An elevator made of two 1.1 mm plastic skins is pushed by a control horn bonded under it, 220 mm from the aircraft's centre, with up to 125 N. Inside the skins at that place we need a support, which also hangs on the hinge: a 3 mm steel pin about 1.2 m long, chamfered by 0.8 mm at both ends, pushed in from one end through all the ribs and hinge arms, and sagging as it goes. The skins form a round nose about the pin's axis, 9.1 mm in outside radius, then close at 5 degrees each to a trailing edge 93 mm behind the axis. Eighty a year.

The horn's push must pass from the thin skin to the hinge pin without denting the skin. A solid rib right above the horn does that.

It is laser-cut from 6 mm birch plywood, which gives both skins a glued edge twice as wide as the pin is thick. The outline lies 0.15 mm inside the skins: a nose of 7.85 mm radius, then a wedge that stops 73 mm behind the axis, where it is still 3 mm high. Further aft it would be too thin to cut cleanly.

The pin's bore is 3.1 mm, drilled in a jig so that all ribs line up. On the side where the pin arrives it is countersunk to 6.5 mm. This funnel catches a tip that sags by up to about 2.5 mm and leads it in.

The model, in OpenSCAD:

```openscad
// Elevator horn rib.

$fn = 96;

BOND = 0.15;  // glue line between skins and what they hold
TAIL_WALL = 1.1;
TAIL_ANGLE = 5;
TAIL_HALF = 600;
TAIL_PLAN = [[-TAIL_HALF, 2639, 222], [0, 2575, 316], [TAIL_HALF, 2639, 222]];  // x, leading edge, chord
ELEVATOR_Y = 2787;
PLY = 6;
HINGE_PIN_D = 3;
HINGE_FUNNEL = 6.5;
ELEVATOR_SERVOS = [200, -200];
ARM_X = 20;
END_H = 3;  // height of the blunt rear end
eps = 0.01;

x = ELEVATOR_SERVOS[0] + ARM_X;

// trailing edge behind the hinge line, at the rib's outboard face
te = lookup(x + PLY / 2, [for (row = TAIL_PLAN) [row[0], row[1] + row[2] - ELEVATOR_Y]]);
nose_r = (te - TAIL_WALL) * sin(TAIL_ANGLE) - BOND;
y1 = nose_r * sin(TAIL_ANGLE);
z1 = nose_r * cos(TAIL_ANGLE);
end = y1 + (z1 - END_H / 2) / tan(TAIL_ANGLE);


// A nose round the hinge, then flats to the blunt end.
module section() {
    hull() {
        circle(nose_r, $fn = 144);  // has corners where the flats leave the nose
        polygon([[y1, z1], [y1, -z1], [end, -END_H / 2], [end, END_H / 2]]);
    }
}


// A countersink that leads the hinge pin in.
module funnel() {
    r = HINGE_FUNNEL / 2;
    translate([0, 0, 1 - r])
        cylinder(h = r, r1 = 1, r2 = r + 1);
}


difference() {
    linear_extrude(PLY, center = true)
        section();
    cylinder(h = PLY + 2 * eps, d = HINGE_PIN_D + 0.1, center = true);
    translate([0, 0, PLY / 2])
        funnel();
}
```
